Each thruster cable of an underwater vehicle must enter the electronics housing without letting the sea in, even if its jacket is cut. Design the fitting that the cable is potted into.

- The wall is an aluminium plate 12 mm thick with a 10.2 mm hole. On the sea side is an O-ring seat, 13.5 mm across and 1.2 mm deep, for a 10 x 1.5 ring.
- An M10 x 1 nut, 4 mm high, holds it from inside.
- The next fittings are 18.1 mm away, centre to centre.
- The cable has a 6.3 mm jacket; its three cores bundle to 4.2 mm. Their PTFE insulation is etched where it is potted, so that epoxy bonds to it.
- Outside pressure is 30 bar, which pushes on the cable with 94 N.
- Potting is marine epoxy, poured on the bench before fitting.
- 320 a year.

The fitting is a hollow bolt, turned from 14 mm hexagon bar in 6061 like the plate, so the two metals do not corrode each other, and anodised. The hexagon just covers the 13.5 mm seat, and at 16.2 mm over its corners it clears its neighbours.

Above it stands a cup of 12 mm with a 9 mm bore, 14 mm deep. That leaves 1.35 mm of epoxy round the jacket.

The stem's bore is 5 mm: the bare cores pass, the 6.3 mm jacket cannot. So the sea cannot push the cable through, and epoxy closes round each core and blocks water running inside a cut jacket. On the whole plug 30 bar gives 191 N. The cup's floor, 44 mm², takes it at 4.3 MPa.

The stem is 18 mm long, for 12 mm of plate, 4 mm of nut and 2 mm over. A plain 10 mm shank under the head backs the O-ring.

The model, in CadQuery:

```python
"""Penetrator."""

import math

import cadquery as cq

PORT_THREAD, PORT_PITCH, PORT_AF, PORT_HEX_H, PORT_H, PORT_STEM, PORT_CUP_D = 10, 1, 14, 6, 16, 18, 12
CUP = dict(od=PORT_CUP_D, height=PORT_H, bore=9, depth=14, stem=5)
PORT_SHANK = 1.1


def stem_profile(d, length, pitch, shank):
    """A thread from its tip up to the shoulder at z = 0, with its relief. A plain shank backs an O-ring."""
    r, root = d / 2, d / 2 - 0.7 * pitch
    return [
        (root, -length),
        (r, 0.7 * pitch - length),
        (r, -2 * pitch - shank),
        (root, -2 * pitch - shank),
        (root, -shank),
        (r, -shank),
        (r, 0),
    ]


def cup_profile(cup=CUP):
    r = cup["od"] / 2
    return [(r, PORT_HEX_H), (r, cup["height"] - 0.4), (r - 0.4, cup["height"])]


def port_body(cup=CUP):
    """The hexagon bolt that the penetrator is drilled from."""
    turned = (
        cq.Workplane("XZ")
        .polyline([
            (0, -PORT_STEM),
            *stem_profile(PORT_THREAD, PORT_STEM, PORT_PITCH, PORT_SHANK),
            *cup_profile(cup),
            (0, cup["height"]),
        ])
        .close()
        .revolve(360, (0, 0, 0), (0, 1, 0))
    )
    hexagon = cq.Workplane("XY").polygon(6, PORT_AF / math.cos(math.pi / 6)).extrude(PORT_HEX_H)
    return turned.union(hexagon)


cup = CUP

result = (
    port_body(cup)
    .faces(">Z")
    .workplane(origin=(0, 0, 0))
    .cboreHole(cup["stem"], cup["bore"], cup["depth"])
)
```
